- Sits between two bearings on a small gear shaft in a robot's wrist and keeps their outer rings apart.
- Lengths from the ball bearing's outer end: that bearing (12 x 24 x 6) ends at 6 mm, and a needle bearing (12 x 24 x 16) starts at 17 mm.
- Both sit in one 24 mm bore. The 12 mm shaft and the inner rings turn; the outer rings stand still.
- Bevel gear thrust passes through it from one outer ring to the other: 260 N at worst.
- Greased and closed in.
- It is dropped in by hand between the bearings. 400 a year.

The gap fixes the length, 17 − 6 = 11 mm. The question is how thick the ring may be. It must bear on the outer rings only; if it touched cage, needles or inner ring it would brake the shaft. A 21 mm bore leaves a wall of 1.45 mm and stays 4.5 mm off the shaft.

That is enough for the thrust. With 0.3 mm chamfers the end faces still have 60 mm², so 260 N presses them with about 4 MPa.

Outside it is 23.9 mm, 0.1 mm under the bore, so it slides in and leaves the centring to the bearings. The chamfers clear the rings' corners.

I turn it from C45 bar, with both ends faced parallel, since they set how squarely the outer rings sit. It needs no hardening, as nothing moves against it.

The part in build123d (millimetres):

```python
"""Bearing spacer. The ball bearing's outer end is at z = 24, so the spacer lies from z = 30 to the needle bearing at 41."""

import math
from typing import NamedTuple
from build123d import *

CENTRE = (0, 0)
LEAD = 0.5
PITCH = {3: 0.5, 4: 0.7, 5: 0.8, 6: 1, 8: 1.25, 10: 1.5, 12: 1.75, 16: 2}


class Holes(NamedTuple):
    side: str
    level: float
    spots: list
    d: float
    depth: float
    kind: str = "drilled"  # or tapped, reamed, jig reamed (to its end), flat (bottomed)
    through: bool = True
    counterbore: tuple = ()  # across, deep
    countersink: float = 0
    fine: float = 0  # the pitch, if it isn't coarse
    flat_end: bool = False  # a blind thread in a thin wall: flat drill, bottoming tap

    @property
    def pitch(self):
        return self.fine or PITCH[self.d]


class Pocket(NamedTuple):
    side: str
    level: float
    floor: float
    sketch: Face
    facing: bool = False  # the cutter may run out past the sketch


def sign(side):
    return -1 if side[0] == "-" else 1


def point(side, level, spot=CENTRE):
    u, v = spot
    return Vector({"X": (level, u, v), "Y": (u, level, v), "Z": (u, v, level)}[side[-1]])


def normal(side):
    return point(side, sign(side))


def on(side, level, spot=CENTRE, turn=0):
    """The place on a face, z out of it."""
    return Plane(point(side, level, spot), point(side, 0, (1, 0)), normal(side)).location * Rot(0, 0, turn)


def chained(turns):
    """A face from (start, middle, end) arcs and single points, joined by straight lines."""
    edges = []
    for turn, following in zip(turns, turns[1:] + turns[:1]):
        if len(turn) == 3:
            edges.append(Edge.make_three_point_arc(*turn))
        if (following[0] - turn[-1]).length > 1e-6:
            edges.append(Edge.make_line(turn[-1], following[0]))
    face = Face(Wire(edges))
    return face if face.normal_at().Z > 0 else chained([turn[::-1] for turn in turns[::-1]])


def rounded(corners, radius=0):
    """A face through (u, v) or (u, v, radius) corners."""
    spots, turns = [Vector(*c[:2]) for c in corners], []
    for k, corner in enumerate(corners):
        p, r = spots[k], corner[2] if len(corner) > 2 else radius
        a, b = (spots[k - 1] - p).normalized(), (spots[(k + 1) % len(spots)] - p).normalized()
        half = math.acos(max(-1, a.dot(b))) / 2
        turns.append([p + a * (r / math.tan(half)), p + (a + b).normalized() * (r / math.sin(half) - r), p + b * (r / math.tan(half))] if r else [p])
    return chained(turns)


def pad(axis, sketch, start, end, draft=0, edge=0, both=False):
    """The sketch extruded from one level to another; edge rounds its far rim, or both rims."""
    plane = {"X": Plane.YZ.offset(start), "Y": Plane.XZ.offset(-start), "Z": Plane.XY.offset(start)}[axis[-1]]
    way, face = point(axis, end - start).normalized(), plane * sketch.face()
    with BuildPart() as part:
        extrude(face if face.normal_at().dot(way) > 0 else -face, abs(end - start), taper=draft)
        if edge:
            rims = part.edges().group_by(Axis((0, 0, 0), way))
            fillet(rims[-1] + rims[0] if both else rims[-1], edge)
    return part.part


def contour(start, steps, lead=LEAD, bore=False):
    """(radius, z) along (diameter, to z) steps, with a chamfer on each edge that stands out."""
    points, way = [], 1 if bore else -1
    for k, (d, end) in enumerate(steps):
        rises = [way * (steps[j][0] - d) / 2 if 0 <= j < len(steps) else 9 for j in (k - 1, k + 1)]
        first, last = (max(0, min(lead, rise / 2, (end - start) / 3)) for rise in rises)
        points += [(d / 2 + way * first, start)] * bool(first) + [(d / 2, start + first), (d / 2, end - last)] + [(d / 2 + way * last, end)] * bool(last)
        start = end
    return points


class Round(NamedTuple):
    """A turned shape along z: where it starts, then (diameter, to z) steps outside and inside."""
    start: float
    outside: list
    inside: list = ()
    lead: float = LEAD


def spun(section):
    with BuildPart() as part:
        revolve(Plane.XZ * section, Axis.Z)
    return part.part


def turned(*sizes):
    shape = sizes[0] if len(sizes) == 1 else Round(*sizes)
    inner = contour(shape.start, shape.inside, shape.lead, True) if shape.inside else [(0, shape.start), (0, shape.outside[-1][1])]
    return spun(rounded(contour(shape.start, shape.outside, shape.lead) + inner[::-1]))


def drilled(holes):
    """Diameter and depth of the drill that opens these holes."""
    if holes.kind == "tapped":
        return round(holes.d - holes.pitch, 2), holes.depth + (0 if holes.through else (1.5 if holes.flat_end else 2) * holes.pitch)
    if holes.kind in ("reamed", "jig reamed"):
        return round(holes.d - (0.2 if holes.d <= 13 else 0.25), 2), holes.depth + (0 if holes.through or holes.kind == "jig reamed" else 1)
    return holes.d, holes.depth


def hole_shape(holes):
    r, (drill, deep) = holes.d / 2, drilled(holes)
    mouth = [(r, 0)]
    if holes.counterbore:
        mouth = [(holes.counterbore[0] / 2, 0), (holes.counterbore[0] / 2, -holes.counterbore[1]), (r, -holes.counterbore[1])]
    if holes.countersink:
        rim = mouth[0][0]
        mouth[:1] = [(holes.countersink / 2, 0), (rim, rim - holes.countersink / 2)]
    foot = [(0, -holes.depth)]
    if not holes.through and holes.kind != "flat":
        foot = [(drill / 2, -holes.depth), (drill / 2, -deep)] * (deep > holes.depth) + [(0, -deep - (0 if holes.flat_end else 0.3 * drill))]
    return spun(rounded([(0, 0), *mouth, (r, -holes.depth), *foot]))


def cutters(cut):
    if isinstance(cut, Holes):
        shape = hole_shape(cut)
        return [on(cut.side, cut.level, spot) * shape for spot in cut.spots]
    if isinstance(cut, Pocket):
        return [pad(cut.side, cut.sketch, cut.floor, cut.level + sign(cut.side) * cut.facing)]
    r, deep = cut.d / 2, abs(cut.level - cut.floor)
    mouth = [(r + cut.lead, 0), (r, -cut.lead)] if cut.lead else [(r, 0)]
    return [on(cut.side, cut.level, cut.at) * spun(rounded([(0, 0), *mouth, (r, -deep), (0, -deep)]))]


def machine(*cuts):
    """Cuts faces, pockets, bores and holes into the part that is being built."""
    for cut in cuts:
        add(cutters(cut), mode=Mode.SUBTRACT)


PINION_BEARING = (12, 24, 6)
PINION_BEARING_X = (24, 41)
BEARING_SPACER = Round(PINION_BEARING_X[0] + PINION_BEARING[2], [(PINION_BEARING[1] - 0.1, PINION_BEARING_X[1])], [(21, PINION_BEARING_X[1])], 0.3)


def turned_part(shape, *cuts):
    with BuildPart() as part:
        add(turned(shape))
        machine(*cuts)
    return part.part


result = turned_part(BEARING_SPACER)
```
